Your part holds the inner end of a pin. On that pin stands one of the two cylinders that tilt a harvester head; the pin's outer end sits in the hanger's arm. Two a head, 300 a year.

Datum: the pin's axis, y toward the cylinder. The pin is 30 mm. A cross web, 20 mm thick and 100 mm tall, level with the pin, comes from the arm and ends at your part; it fills y -70 to -50. The cylinder's barrel is 75 mm across, wider than the space between lug and arm, and begins 40 mm from the pin. It sways up to about 6° from that line. On the face away from the cylinder the pin's head rests, and a stop block of 10 x 24 mm beside it, 16.4 to 26.4 mm from the axis toward the web.

The cylinder pushes with 87 kN toward the web and pulls with 59 kN away from it; half of each is yours. Expect mud and frost.

The push runs almost straight from pin to web, so the lug is mostly squeezed and hardly bent. It can be a simple wedge: a 36 mm radius round the pin, widening to 100 mm at the web's far face. It covers nearly all of the web's end, 20 × 100 mm, and is welded to it.

The 36 mm is set by the barrel. It begins 40 mm from the pin and, being wider than the gap, would strike a larger lug. 4 mm remain, and since the barrel sways about the pin itself they stay the same.

At 15 mm thick the pin presses with 43.6 kN / (30 × 15) = 97 MPa, fine for S355. The pull stretches the 21 mm of plate on each side of the hole with 29.4 kN / (42 × 15) = 47 MPa, which is fine too. The stop block finds flat plate under all its edges.

The lug is laser-cut. Its hole is reamed after welding, in line with the seat in the arm, or the pin would bind.

The model, in OpenSCAD:

```openscad
// Clevis lug. The pin's axis is at x 530, y 977, not at the origin; x here is the brief's y, toward the cylinder, and z runs along the pin.

$fn = 96;

PIN_D = 30;
LUG_T = 15;
LUG_R = 36;
TILT_BASE = [530, 977];
CLEVIS_Y = 460;

y = TILT_BASE[0];
z = TILT_BASE[1];

linear_extrude(LUG_T)
    difference() {
        hull() {
            translate(TILT_BASE) circle(LUG_R);
            polygon([TILT_BASE, [CLEVIS_Y, z + 50], [CLEVIS_Y, z - 50]]);
        }
        translate([y, z]) circle(d = PIN_D);
    }
```
